Each track of a pool robot runs round a rear wheel, which the track turns and which in turn drives a brush.

Interfaces, from the shoulder of the brush's hexagon on the common axis, outward, in mm:
- Hexagon 15.1 across flats at the shoulder, 10 long, narrowing by 0.5° a side, with a pilot hole for a 4.2 x 16 screw in its end.
- The axis is 38 above the floor, and the track is 6 thick there. It lies from 0 to 34.
- The track's inner cogs are 3.5 high, 4.4 wide at the root and 2.8 at the tip, and run from 0 to 27. Stretched, their pitch is 9.57 on a line 4.5 inside the tread.
- A frame lies at -2, a cover at 31.6.
- Up to 100 N across the wheel, and 3 N m if the brush jams. The track must not walk off outward.
- Sandy pool water, 72 rpm.
- 20,000 wheels a year.

The track decides the size. Its inside runs at a radius of 38 - 6 = 32 mm and its pitch line at 33.5 mm. There 2π x 33.5 / 9.57 gives 22 grooves.

They are 5.3 mm wide at the rim and 3.9 mm deep. The cogs have play at the sides, and the band rests on the rim instead of on the cogs' tips. The grooves start with a lead-in at the inner face. At the outer face a 2.4 mm flange closes them, 0.6 mm beyond the ends of the cogs, and keeps the track from walking off.

The wheel is 31 mm wide, from -1 to 30, between frame and cover. It is moulded in PP-GF30, which is stiff and holds its size in water. Solid, it would sink and warp, so it is cored from both faces down to a 3 mm web, with six ribs to the hub.

The hub's socket, 15.3 mm across flats, has the hexagon's own taper and takes the jam torque. The screw's head bears on the web.

The part in CadQuery (millimetres):

```python
"""Rear wheel. Its z points outward from its inner face; the shoulder of the brush's hexagon lies at z = 1."""

import math
import cadquery as cq

STOUT = 3
DRAFT = 0.7
FIT_DRAFT = 0.5
CLEAR = 4.6
LEAD_IN = 0.8
REAR_R = 38
TRACK_X = 181
TREAD = 3
BAND = 3
COG = 3.5
REAR_COGS = 22
WHEEL_X = 180
WHEEL_W = 31
HEX_AF = 15
HEX_L = 10


def tan(degrees):
    return math.tan(math.radians(degrees))


def polar(radius, degrees, z=0.0):
    return cq.Vector(radius * math.cos(math.radians(degrees)), radius * math.sin(math.radians(degrees)), z)


def peg(at, way, length, d, draft=DRAFT):
    """A boss or core pin, d across where it starts, that narrows along its way."""
    return cq.Solid.makeCone(d / 2, d / 2 - length * tan(draft), length, cq.Vector(*at), cq.Vector(*way))


def regular(sides, flats, z):
    return cq.Wire.makePolygon([polar(flats / 2 / math.cos(math.pi / sides), 360 * (k + 0.5) / sides, z) for k in range(sides)], close=True)


def hexagon(flats, z0, z1, draft=DRAFT):
    """A hexagon drawn from z0 to z1, narrowing on its way, with flats facing +x and -x."""
    by = abs(z1 - z0) * tan(draft)
    return cq.Workplane(obj=cq.Solid.makeLoft([regular(6, flats, z0), regular(6, flats - 2 * by, z1)], True))


def rib(x0, x1, y0, y1, z0, z1, draft=DRAFT):
    by = abs(z1 - z0) * tan(draft)
    return (
        cq.Workplane("XY", origin=((x0 + x1) / 2, (y0 + y1) / 2, z0))
        .rect(x1 - x0, y1 - y0)
        .workplane(offset=z1 - z0)
        .rect(x1 - x0 - 2 * by, y1 - y0 - 2 * by)
        .loft(ruled=True)
    )


PITCH_OFF = -TREAD - BAND / 2


def sprocket(radius, cogs, turn):
    """The blank of a wheel: grooves for the track's cogs, and a flange at the outer face."""
    tip, pitch, top = radius - TREAD - BAND, radius + PITCH_OFF, WHEEL_W - 2.4

    def outline(z, off):
        steps = ((-2.75 + off, tip + off), (-2.15 + off, tip - COG - 0.4 + off), (2.15 - off, tip - COG - 0.4 + off), (2.75 - off, tip + off))
        return cq.Wire.makePolygon([polar(r, turn + 360 * k / cogs + math.degrees(w / pitch), z) for k in range(cogs) for w, r in steps], close=True)

    blank = cq.Solid.makeLoft([outline(0, -0.8), outline(LEAD_IN, -0.27), outline(top, 0)], True)
    flange = cq.Workplane("XY", origin=(0, 0, top)).circle(tip + 0.1).extrude(2.4)
    return cq.Workplane(obj=blank).union(flange)


seat = TRACK_X - WHEEL_X
wheel = (
    sprocket(REAR_R, REAR_COGS, 180 / REAR_COGS)
    .cut(cq.Workplane(obj=peg((0, 0, 0), (0, 0, 1), seat + HEX_L, 51, 1)))
    .cut(cq.Workplane(obj=peg((0, 0, WHEEL_W), (0, 0, -1), WHEEL_W - seat - HEX_L - STOUT, 51.5, 1)))
    .union(hexagon(HEX_AF + 6, seat + HEX_L + 1, seat))
)
for k in range(6):
    wheel = wheel.union(rib(9.5, 26, -1, 1, seat + HEX_L + 1, seat + 1).rotate((0, 0, 0), (0, 0, 1), 60 * k))

result = (
    wheel
    .cut(hexagon(HEX_AF + 0.3, seat, seat + HEX_L, FIT_DRAFT))
    .cut(hexagon(HEX_AF + 0.3 + 2 * LEAD_IN, seat, seat + LEAD_IN + 0.3, 45))
    .cut(cq.Workplane("XY").circle(CLEAR / 2).extrude(WHEEL_W))
)
```
